In a bath toy whose front half screws onto its rear half, this part shuts the motor into the rear shell and carries the turning, watertight joint. Along the axis from the seam, aft positive: the ABS rear shell offers a bore 44.3 mm wide and 5 mm deep with a clocking rib at the belly, the motor's end cap lies at 15.2 mm (boss 6.1 mm, solder tabs 6.6 mm above and below), two O-rings of 2 mm cord, 40 and 39 mm inside, seal on the front shell's lands of 44.6 mm at -2.6 and 43.8 mm at -6, and its 40.5 x 3 mm right-hand thread and a stop block under the back lie between -8.5 and -18.9. The thread crosses the belly at -11.1; the block runs from -16.3 forward, 17° to each side of the top and in to a radius of 17.5 mm. A cell holder 31.8 mm wide slides in to 12 mm on side rails 1.8 mm high, their tops 2.4 mm below the axis, its cover has a catch at -4 that rises 10.1 mm above the axis, and two spring contacts with 1.6 mm holes, 7.1 and 11.5 mm up and 7.4 mm to each side, must reach the holder's end.

One ABS moulding does all this, because rings, thread, stop and cell guides then share one datum. ABS cements to the rear shell all round, which seals that joint for good.

The spigot runs 0.2 mm clear of the lands. Its grooves are 2.5 mm wide and leave 1.6 mm for the 2 mm cord, so each ring is squeezed by nearly a fifth. Two mould slides form the grooves and the thread. The thread starts blunt, and a ramped tooth at the spigot's end meets the stop block.

A 1.5 mm bulkhead closes the back. A collar on it bears on the motor's end cap, and windows let the contacts through. Four studs are heat-staked over the contacts.

Inside, ribs above and below each rail leave 0.1 mm of play and flare at the mouth. The latch arm is 1.8 mm thick at its root and lifts 1.1 mm at the barb, 16.6 mm out, a strain of 1.5 x 1.8 x 1.1 / 16.6² = 1.1 %.

The part in build123d (millimetres):

```python
"""Motor retainer."""

import math
from build123d import *

DRAFT = 0.7  # degrees, on bores, ribs and bosses
SLOPE = math.tan(math.radians(DRAFT))
RIB = 1.1  # at the root
HULL_R = 23.5
TAIL = 42
WALL = 1.8
MOTOR_L = 25
MOTOR_BOSS_D = 6.1
TAB_W = 2
TAB_T = 0.4
TAB_Z = 6.6
MOTOR_FACE = TAIL - WALL
MOTOR_BACK = MOTOR_FACE - MOTOR_L
MOTOR_PLAY = 0.05
SHAFT_HOLE = 2.4
GLAND = 1.6
GROOVE_W = 2.5
RINGS = ((-2.6, 22.28), (-6, 21.9))  # (x, radius of its land in the front shell)
SPIGOT_PLAY = 0.2
SPIGOT_R, SPIGOT_IN, SPIGOT_END = RINGS[0][1] - SPIGOT_PLAY, 18.4, -16
LANDS_END = RINGS[1][0] - GROOVE_W / 2 - 0.9
THREAD_R, THREAD_DEPTH, THREAD_PITCH, THREAD_CREST, THREAD_FLANK = 20.25, 0.8, 3, 0.8, 30
THREAD_X = -11.1  # where the front shell's thread crosses the belly
THREAD_START, START_RAMP = -45, 25  # degrees: where the ridge begins at its full width, and how steeply it rises
BACKLASH = 0.25
FLANK_PLAY = 0.03
STOP_H = 2.7
STOP_L = 8
STOP_ARC = 17
SWEPT_R = 17.5  # the front shell's stop block stays outside this radius
SKIRT_L, SKIRT_IN, KEY_X = 5, 20.9, 3
CUP_R = 19.6
BULKHEAD_X, BULKHEAD = 12, 1.5
BULKHEAD_BACK = BULKHEAD_X + BULKHEAD
GUIDE_T, GUIDE_H, GUIDE_PLAY, FLARE, FLARE_L = 2.2, 3, 0.1, 1.1, 3.5
BAFFLE_Y, BAFFLE_Z, BAFFLE_T = -6.6, 5.6, 1.6  # the rib that a holder butts on if it is back to front or upside down
WINDOW_W, WINDOW_LOW, WINDOW_HIGH = 6.4, -9.8, 4.8
STUD_D, STUD_Z, STUD_HEAD_D, STUD_HEAD_H = 1.5, (7.1, 11.5), 2.6, 0.7
LATCH_W = 8
LATCH_T = 1.7
LATCH_Z = 10.2
LATCH_TIP = -7.6
BARB_H = 1.2
BARB_ANGLE = 50
CELL_Y, CELL_Z, BAY_R = 7.4, -4.4, 7.4
HOLDER_WALL = 1.1
HOLDER_Y = CELL_Y + BAY_R + HOLDER_WALL
RIM_Z = CELL_Z + 2
RAIL_X = SPIGOT_END + 0.5
RAIL_T = 1.8  # at the front end; the rails taper as their guides do
TOOTH_X = -4
STRIP = 0.2


def across(x):
    """The plane across the axis at x; its own x and y are Y and Z."""
    return Plane.YZ.offset(x)


def turned(*points):
    """A solid of revolution about X through points (x, radius)."""
    with BuildPart() as solid:
        with BuildSketch():
            Polygon(*points, align=None)
        revolve(axis=Axis.X)
    return solid.part


def rib(x0, x1, y, z, width, height, turn=0):
    """A block along X that tapers from its root at x0 to x1."""
    with BuildPart() as solid:
        with BuildSketch(across(x0)):
            with Locations((y, z)):
                Rectangle(width, height, rotation=turn)
        extrude(amount=x1 - x0, taper=DRAFT)
    return solid.part


def studs(x, places, thick, staked):
    """Studs that stand aft from x through a strip, as moulded or heat-staked over it."""
    with BuildPart() as solid:
        with BuildSketch(across(x)):
            with Locations(*places):
                Circle(STUD_D / 2)
        extrude(amount=thick + (0 if staked else STUD_HEAD_H * (STUD_HEAD_D / STUD_D) ** 2))
        if staked:
            with BuildSketch(across(x + thick)):
                with Locations(*places):
                    Circle(STUD_HEAD_D / 2)
            extrude(amount=STUD_HEAD_H)
    return solid.part


def thread(root_r, crest_r, crest_w, x, start, arc):
    """A right-hand ridge about X that begins at x, start degrees from +Y, and runs through arc degrees."""
    sunk = root_r + math.copysign(0.2, root_r - crest_r)
    root_w = crest_w + 2 * abs(sunk - crest_r) * math.tan(math.radians(THREAD_FLANK))
    with BuildPart() as ridge:
        with BuildLine() as path:
            Helix(THREAD_PITCH, THREAD_PITCH * arc / 360, crest_r)
        with BuildSketch(Plane.XZ):
            Polygon((sunk, -root_w / 2), (crest_r, -crest_w / 2), (crest_r, crest_w / 2), (sunk, root_w / 2), align=None)
        sweep(path=path.line, is_frenet=True)
    return across(x) * Rot(0, 0, start) * ridge.part


def lug_x(angle):
    """Where the front shell's thread lies along X at that angle."""
    return THREAD_X + THREAD_PITCH * (angle - 270) / 360


def latch_outline():
    """The retainer's latch for the holder's cover, in X and Z: an arm with a barb that leads in at 30 degrees."""
    top, barb, heel = LATCH_Z + LATCH_T, LATCH_Z - BARB_H, TOOTH_X + 0.4
    edge = heel - BARB_H / math.tan(math.radians(BARB_ANGLE))
    return ((LATCH_TIP, top), (LATCH_TIP, LATCH_Z + 0.3), (edge - 0.4, barb), (edge, barb), (heel, LATCH_Z),
            (BULKHEAD_X + 0.5, LATCH_Z + 0.2), (BULKHEAD_X + 0.5, top + 0.3))


def latch_window(x):
    """The window through the bulkhead by which the mould reaches the barb, from x on."""
    with BuildPart() as window:
        with BuildSketch(across(x)):
            with Locations((0, LATCH_Z + 0.2)):
                Rectangle(LATCH_W + 1, BARB_H + 1, align=(Align.CENTER, Align.MAX))
        extrude(amount=BULKHEAD_BACK - x)
    return window.part


def spigot_bore(x):
    """The retainer's inner radius."""
    return SPIGOT_IN - (x - SPIGOT_END) * SLOPE


def rail_faces(x):
    """The heights of a rail's upper and lower face."""
    return RIM_Z - (x - RAIL_X) * SLOPE, RIM_Z - RAIL_T + (x - RAIL_X) * SLOPE


staked = True

root, foot = THREAD_R - THREAD_DEPTH, BULKHEAD_X + 0.5
with BuildPart() as ridge:
    start = lug_x(THREAD_START) - THREAD_PITCH / 2 + BACKLASH / 2 - FLANK_PLAY
    for turn in range(3):
        add(thread(root, THREAD_R, THREAD_CREST, start + turn * THREAD_PITCH, THREAD_START, 360))
    add(turned((SPIGOT_END, 0), (SPIGOT_END, HULL_R), (LANDS_END + 0.2, HULL_R), (LANDS_END + 0.2, 0)), mode=Mode.INTERSECT)
    with BuildSketch(Location(across(SPIGOT_END - 1)) * Rot(0, 0, THREAD_START)):  # the blunt start
        Polygon((root - 0.3, -0.1), (root + 1.2, -0.1), (root + 1.2, 1.5 / math.tan(math.radians(START_RAMP))), align=None)
    extrude(amount=start + THREAD_PITCH / 2 - SPIGOT_END + 1, mode=Mode.SUBTRACT)
with BuildPart() as guides:  # a rib over and under each rail, flared at the mouth
    for side in (1, -1):
        for face, way in zip(rail_faces(foot), (1, -1)):
            add(rib(foot, SPIGOT_END, side * (HOLDER_Y + GUIDE_PLAY + GUIDE_H / 2), face + way * (GUIDE_PLAY + GUIDE_T / 2), GUIDE_H, GUIDE_T))
    with BuildSketch(Plane.XZ):
        (high, low), throat = rail_faces(SPIGOT_END), SPIGOT_END + FLARE_L
        Polygon((SPIGOT_END, low - GUIDE_PLAY - FLARE), (throat, low), (throat, high), (SPIGOT_END, high + GUIDE_PLAY + FLARE), align=None)
    extrude(amount=HULL_R, both=True, mode=Mode.SUBTRACT)
    add(rib(foot, SPIGOT_END, BAFFLE_Y, BAFFLE_Z + 7, BAFFLE_T, 14))
    add(turned((SPIGOT_END, 0), (SPIGOT_END, SPIGOT_IN + 0.4), (foot, SPIGOT_IN + 0.4), (foot, 0)), mode=Mode.INTERSECT)
with BuildPart() as stop:  # it ends the twist with the back uppermost; its ramp passes aft of the block a turn earlier
    tip, under = SPIGOT_END - STOP_H, SWEPT_R - 0.2
    with BuildSketch():
        Polygon((foot, (foot - tip) * SLOPE), (tip, 0), (tip, -STOP_L / 3), (SPIGOT_END, -STOP_L), (foot, -STOP_L), align=None)
    extrude(amount=HULL_R)
    with BuildSketch(Plane.XZ):
        Polygon((tip, 0), (foot, 0), (foot, under - (foot - tip) * SLOPE), (tip, under), align=None)
    extrude(amount=HULL_R, both=True, mode=Mode.SUBTRACT)
    add(turned((tip, 0), (tip, root - 0.05), (SPIGOT_END, root - 0.02), (SPIGOT_END, SPIGOT_IN + 0.4), (foot, SPIGOT_IN + 0.4), (foot, 0)), mode=Mode.INTERSECT)
with BuildPart() as retainer:
    inside, land = spigot_bore(BULKHEAD_X), RINGS[1][1] - SPIGOT_PLAY
    grooves = [p for x, r in RINGS[::-1] for p in ((x - GROOVE_W / 2, land), (x - GROOVE_W / 2, r - GLAND), (x + GROOVE_W / 2, r - GLAND), (x + GROOVE_W / 2, r - SPIGOT_PLAY))]
    add(turned((BULKHEAD_X, 0), (BULKHEAD_X, inside - 0.3), (BULKHEAD_X - 0.3, inside), (SPIGOT_END + 0.3, SPIGOT_IN), (SPIGOT_END, SPIGOT_IN + 0.2), (SPIGOT_END, root),
               (LANDS_END, root), (LANDS_END, land - 0.3), (LANDS_END + 0.3, land), *grooves, (0, SPIGOT_R),
               (SKIRT_L - 0.3, SPIGOT_R - SKIRT_L * SLOPE), (SKIRT_L, SPIGOT_R - 0.3), (SKIRT_L, SKIRT_IN + 0.1), (0.5, SKIRT_IN), (0.5, CUP_R),
               (BULKHEAD_BACK - 0.8, CUP_R - 0.2), (BULKHEAD_BACK, CUP_R - 1), (BULKHEAD_BACK, 0)))
    add(ridge)
    add(guides)
    add(stop.part, rotation=(STOP_ARC, 0, 0))
    add(rib(SKIRT_L + 0.5, KEY_X, 0, -SKIRT_IN - 1, RIB + 0.2, 3), mode=Mode.SUBTRACT)
    pilot = MOTOR_BOSS_D / 2 + MOTOR_PLAY  # the collar that bears on the motor's end cap
    add(turned((BULKHEAD_BACK, pilot), (BULKHEAD_BACK, pilot + 1.3), (MOTOR_BACK, pilot + 1.2), (MOTOR_BACK, pilot + 0.3), (MOTOR_BACK - 0.3, pilot)))
    with BuildSketch(across(BULKHEAD_X)):
        with GridLocations(2 * CELL_Y, 0, 2, 1), Locations((0, (WINDOW_LOW + WINDOW_HIGH) / 2)):
            RectangleRounded(WINDOW_W, WINDOW_HIGH - WINDOW_LOW, 0.4)
        with GridLocations(0, 2 * TAB_Z, 1, 2):
            RectangleRounded(TAB_W + 1, TAB_T + 1, 0.4)
        Circle(SHAFT_HOLE / 2)  # for the pin that backs the shaft while the propeller is pressed on
    extrude(amount=BULKHEAD, mode=Mode.SUBTRACT)
    add(latch_window(BULKHEAD_X), mode=Mode.SUBTRACT)
    with BuildPart():  # the latch
        with BuildSketch(Plane.XZ):
            Polygon(*latch_outline(), align=None)
        extrude(amount=LATCH_W, both=True)
        add(rib(foot, LATCH_TIP, 0, LATCH_Z, LATCH_W, 6), mode=Mode.INTERSECT)
    add(studs(BULKHEAD_BACK, [(side * CELL_Y, z) for side in (1, -1) for z in STUD_Z], STRIP, staked))

result = retainer.part
```
